- Moving plate of a spring-applied brake. Springs press it on the friction disc; a magnet pulls it back 0.2 mm.
- Springs: six, 35 N each, on a 71 mm circle.
- Disc lining: 63 × 46 mm. It puts 2 N·m on this plate.
- Magnet: inner pole 38 to 46 mm across, outer pole 63 to 79.9 mm; flux 0.47 mWb when it holds against the springs.
- Three fixed posts, 5.5 mm across, at radius 35 mm and 45°, 165° and 285°, run past the plate and may stop it turning.
- The disc's hub, 36.5 mm across, turns in the middle. Outside, a fixed skirt has an 81 mm bore.
- Between magnet and lining the plate has 3.0 mm, including its travel.
- Dry, with some lining dust. 1,200 a year.

The plate must conduct flux, slide freely and wear well against the lining. S235 steel does the first. It is laser cut, ground flat on both faces and phosphated.

Thickness comes from the space: 3.0 less 0.2 of travel is 2.8 mm. At the inner pole's edge that gives π × 46 × 2.8 = 405 mm² for the flux, or 1.2 T, still below saturation.

The ring is 79.5 mm outside and 38 mm inside, so it covers nearly all of both poles and clears the hub by 0.75 mm.

Three notches, 6 mm wide and open to the edge, straddle the posts with 0.25 mm on each side. They take the torque: 2/(3 × 0.035) = 19 N on each post. Open notches can be cut in the same laser pass and can't trap the plate if it tilts slightly.

CAD program (FreeCAD, mm):

```python
"""Brake armature."""

import FreeCAD as App
import Part
from FreeCAD import Vector

BRAKE_D = 80
BRAKE_BORE = 38
BRAKE_PCD = 70
PLATE_ANGLE = 45
PLATE_T = 2.8
PLATE_D = 79.5
SPACER_NOTCH = 6


def annulus(outer, inner, height):
    return Part.makeCylinder(outer / 2, height).cut(Part.makeCylinder(inner / 2, height))


def radial_slot(r0, r1, width, height):
    """Slot along +X, with its end centres at r0 and r1."""
    r = width / 2
    a, b = Vector(r0, -r, 0), Vector(r1, -r, 0)
    c, d = Vector(r1, r, 0), Vector(r0, r, 0)
    wire = Part.Wire([
        Part.LineSegment(a, b).toShape(),
        Part.Arc(b, Vector(r1 + r, 0, 0), c).toShape(),
        Part.LineSegment(c, d).toShape(),
        Part.Arc(d, Vector(r0 - r, 0, 0), a).toShape(),
    ])
    return Part.Face(wire).extrude(Vector(0, 0, height))


armature = annulus(PLATE_D, BRAKE_BORE, PLATE_T)
notch = radial_slot(BRAKE_PCD / 2, BRAKE_D / 2 + 3, SPACER_NOTCH, PLATE_T)
for angle in range(0, 360, 120):
    armature = armature.cut(notch.rotated(Vector(0, 0, 0), Vector(0, 0, 1), angle))  # the three fixed posts take its torque

result = armature.rotated(Vector(0, 0, 0), Vector(0, 0, 1), PLATE_ANGLE)
Part.show(result)
```
